Each arm tip of an industrial drone shows a red navigation light. You are designing the window in front of it.

- **Opening:** 14 × 34 mm, corner radius 3 mm, in a plastic wall 1.8 mm thick. The sides of the opening narrow inward at 2°.
- **Behind it:** a board with four red LEDs, its face 4.4 mm behind the wall's outer surface at the top of the opening and 5 mm at the bottom. Keep at least 3 mm free in front of the board.
- **Outside:** nothing limits the window, but it should not catch on a carrying bag.

It must keep out water jets, pass the red light, and survive knocks when the arms are folded, at −20 to 50 °C. It carries no other load. Four per aircraft make 80,000 a year.

Polycarbonate, because it is clear and takes knocks in the cold. It is moulded in red, so the lamp also reads as red when it is off.

The piece is a plug with a flange. The plug enters the opening by 1.2 mm with the same 2° taper and about 0.05 mm of room each side, so it centres itself. Its back stays at least 3.2 mm from the board.

The flange is 16 × 36 mm and laps the wall by 1 mm all round. That lap takes the adhesive and shuts out water, and a knock from outside presses it onto the wall. It is 1.2 mm thick, and its edges slope at 30° from the pressing direction, so they slide past cloth. The mould is gated on the back, where the mark can't be touched.

The part in FreeCAD (millimetres):

```python
"""Lamp lens."""

import math
import FreeCAD as App
import Part
from FreeCAD import Vector

DRAFT = 1.0
LAMP_W = 14
LAMP_H = 34


def lean(length, draft=DRAFT):
    return abs(length) * math.tan(math.radians(draft))


def outline(width, height, radius, z, inset=0.0):
    """Wire of a centred rectangle with round corners at height z, moved inward by inset."""
    x, y, r = width / 2 - inset, height / 2 - inset, radius - inset
    cx, cy = x - r, y - r
    up = Vector(0, 0, 1)
    return Part.Wire([
        Part.makeLine(Vector(-cx, -y, z), Vector(cx, -y, z)),
        Part.makeCircle(r, Vector(cx, -cy, z), up, 270, 360),
        Part.makeLine(Vector(x, -cy, z), Vector(x, cy, z)),
        Part.makeCircle(r, Vector(cx, cy, z), up, 0, 90),
        Part.makeLine(Vector(cx, y, z), Vector(-cx, y, z)),
        Part.makeCircle(r, Vector(-cx, cy, z), up, 90, 180),
        Part.makeLine(Vector(-x, cy, z), Vector(-x, -cy, z)),
        Part.makeCircle(r, Vector(-cx, -cy, z), up, 180, 270),
    ])


def pad(width, height, radius, z0, z1, draft=DRAFT, inset=0.0):
    """Extrusion that narrows by its draft from z0 to z1."""
    ends = ((z0, inset), (z1, inset + lean(z1 - z0, draft)))
    return Part.makeLoft([outline(width, height, radius, z, i) for z, i in ends], True, True)


lens = pad(LAMP_W, LAMP_H, 3, 0, -1.2, 2, inset=0.07)
lens = lens.fuse(pad(LAMP_W + 2, LAMP_H + 2, 4, 0, 1.2, 30)).removeSplitter()

result = lens
Part.show(result)
```
